Please design the upper half of a slide-out battery case for a toy drone, 200,000 a year. Datum: the joint plane with the tray, x from the pack's nose, y from its centre line.

- Tray: 73.5 x 29 mm, corners 1.8 mm. The drone's ceiling is at +6.8 mm.
- Cell: x 21.5 to 63.5, 25 mm wide, top at +4.4 with a 0.5 mm sensor on it. It needs room to swell.
- Charging board: top at -3.2, to be held down. A 1.5 mm peg stands 0.6 mm through it at x 17, y 10.5. Its lamp at x 17.2, y -9.6 must be seen.
- Screws, 1.4 mm, from below: x 4, y ±10.5, through the board, tips at +0.1; x 66.5, y ±11.2, tips at +3, with seats 1 mm deep and 3.15 mm wide in the tray.
- The tray's latch, 14 mm wide, passes through an open notch in the tail wall (16.4 mm wide at the joint, its flanks leaning in 3° downward), ends at x 77.5, top at -4.6. Finger and thumb pinch it up with 4 N; it may rise 2 mm, no more.

With 6.8 mm to the ceiling, the lid takes 6.5 mm and a 1 mm roof. That leaves 1.1 mm over the cell for swelling, and 0.6 mm over the sensor. It is ABS, injection moulded, with one flat parting.

The board is held by three posts that come down to it: two screw bosses at the nose and a hollow post over the peg, which also locates the lid. The tail bosses go 1 mm into their seats in the tray. Short webs tie the four screw bosses to the side walls.

At the tail an apron hangs 2.6 mm below the joint. It closes the upper part of the latch's notch and stops the latch after 2 mm. Above it a lip 14 mm wide and 1.3 mm thick stands out 4 mm, level with the latch's end, so that the finger has something to pinch against. At 4 N the lip sees 4 × 4 × 6 / (14 × 1.3²) = 4 MPa. A 1.5 mm hole shows the lamp.

The part in build123d (millimetres):

```python
"""Battery lid, in the drone's coordinates: the joint with the tray lies at z = 27.2, and the pack's nose at x = -20.5."""

import math
from build123d import *

WALL, FLOOR, DRAFT = 1.0, 1.2, 1.0
CORNER = 0.6
SEAM = 34  # height at which the drone's two shells meet, and of the ceiling over the pack
DEPTH = 14.2  # from there down to the drone's belly
SMALL_PILOT = 1.1
SMALL_BOSS = 3.1
TAIL_X = 53
BELLY = SEAM - DEPTH
SPIGOT = 1  # depth of a boss in its mate
PEG = 1.5
BOARD = 0.8
PACK_FRONT, PACK_WIDTH, PACK_BOTTOM, PACK_SEAM, PACK_TOP = -20.5, 29, BELLY + FLOOR + 0.1, 27.2, 33.7
CHARGER_Z = 23.2
CHARGER_PEG = (-3.5, 10.5)
PACK_SCREWS = [((-16.5, 10.5), 22.3), ((46, 11.2), PACK_SEAM - SPIGOT - WALL)]  # place and height of the head, each on both sides; the front ones hold the board too
LATCH_END = 57
LATCH_WIDTH = 14
LATCH_THICK = 1.5
LATCH_LIFT = 2
CHARGE_LAMP = (-3.3, -9.6)


def lean(height, draft=DRAFT):
    return abs(height) * math.tan(math.radians(draft))


def paired(*spots):
    """Each spot on both sides of the centre line."""
    return [(x, side * y) for x, y in spots for side in (1, -1)]


def anticlockwise(points):
    area = sum(a[0] * b[1] - a[1] * b[0] for a, b in zip(points, [*points[1:], points[0]]))
    return points if area > 0 else points[::-1]


def posts(spots, d, root, tip, draft=DRAFT):
    """Round bosses or core pins, d across at the tip and wider toward the root."""
    radii = (d / 2 + lean(tip - root, draft), d / 2)
    with BuildPart() as part:
        with Locations(*[(x, y, (root + tip) / 2) for x, y in spots]):
            if draft:
                Cone(*(radii if tip > root else radii[::-1]), abs(tip - root))
            else:
                Cylinder(d / 2, abs(tip - root))
    return part.part


def prism(points, root, tip, draft=DRAFT, radius=0):
    """An outline, drawn at the root, that narrows toward the tip."""
    with BuildPart() as part:
        with BuildSketch(Plane.XY.offset(root)) as plan:
            Polygon(*anticlockwise(points), align=None)
            if radius:
                fillet(plan.vertices(), radius)
        extrude(amount=abs(tip - root), dir=(0, 0, 1), taper=draft)
        if tip < root:
            mirror(about=Plane.XY.offset(root), mode=Mode.REPLACE)
    return part.part


def slab(x0, x1, y0, y1, root, tip, draft=DRAFT, radius=0):
    (x0, x1), (y0, y1) = sorted((x0, x1)), sorted((y0, y1))
    return prism([(x0, y0), (x1, y0), (x1, y1), (x0, y1)], root, tip, draft, radius)


def sides(shape):
    """A feature and its mirror image across the centre line."""
    return [shape, shape.mirror(Plane.XZ)]


def pack_half(tip, wall=0.0):
    return slab(PACK_FRONT + wall, TAIL_X - wall, -PACK_WIDTH / 2 + wall, PACK_WIDTH / 2 - wall, PACK_SEAM, tip + math.copysign(wall, PACK_SEAM - tip), DRAFT, 1.8 - wall)


def pack_room(tip):
    """The inside of tray or lid, rounded into its floor."""
    with BuildPart() as room:
        add(pack_half(tip, WALL))
        fillet(room.edges().group_by(Axis.Z)[-1 if tip > PACK_SEAM else 0], CORNER)
    return room.part


roof, board, half = PACK_TOP - WALL, CHARGER_Z + BOARD, LATCH_WIDTH / 2
(front, _), (tail, _) = PACK_SCREWS
with BuildPart() as lid:
    add(pack_half(PACK_TOP))
    chamfer(lid.edges().group_by(Axis.Z)[-1], 0.5)
    add(pack_room(PACK_TOP), mode=Mode.SUBTRACT)
    add(posts([CHARGER_PEG], 3.4, roof, board, 0.5))  # over the peg: it locates the lid and holds the board
    add(posts([CHARGER_PEG], PEG + 0.1, board, roof - 0.5, 0.5), mode=Mode.SUBTRACT)
    for spot, tip in ((front, board), (tail, PACK_SEAM - SPIGOT)):
        add(posts(paired(spot), SMALL_BOSS - 0.1, roof, tip, 0.5))
        add(sides(slab(spot[0] - 0.5, spot[0] + 0.5, spot[1] + 1, PACK_WIDTH / 2 - WALL / 2, roof, PACK_SEAM, 0.5)))
        add(posts(paired(spot), SMALL_PILOT - 0.05, tip, roof - 0.5, 0.5), mode=Mode.SUBTRACT)
    add(slab(TAIL_X - WALL, TAIL_X, -half - 0.9, half + 0.9, PACK_SEAM, PACK_BOTTOM + LATCH_THICK + LATCH_LIFT))  # apron, which ends the latch's travel
    add(slab(TAIL_X - WALL / 2, LATCH_END, -half, half, PACK_SEAM, PACK_SEAM + 1.3))  # lip for the finger
    add(posts([CHARGE_LAMP], 1.5, roof, PACK_TOP, 0), mode=Mode.SUBTRACT)

result = lid.part
```
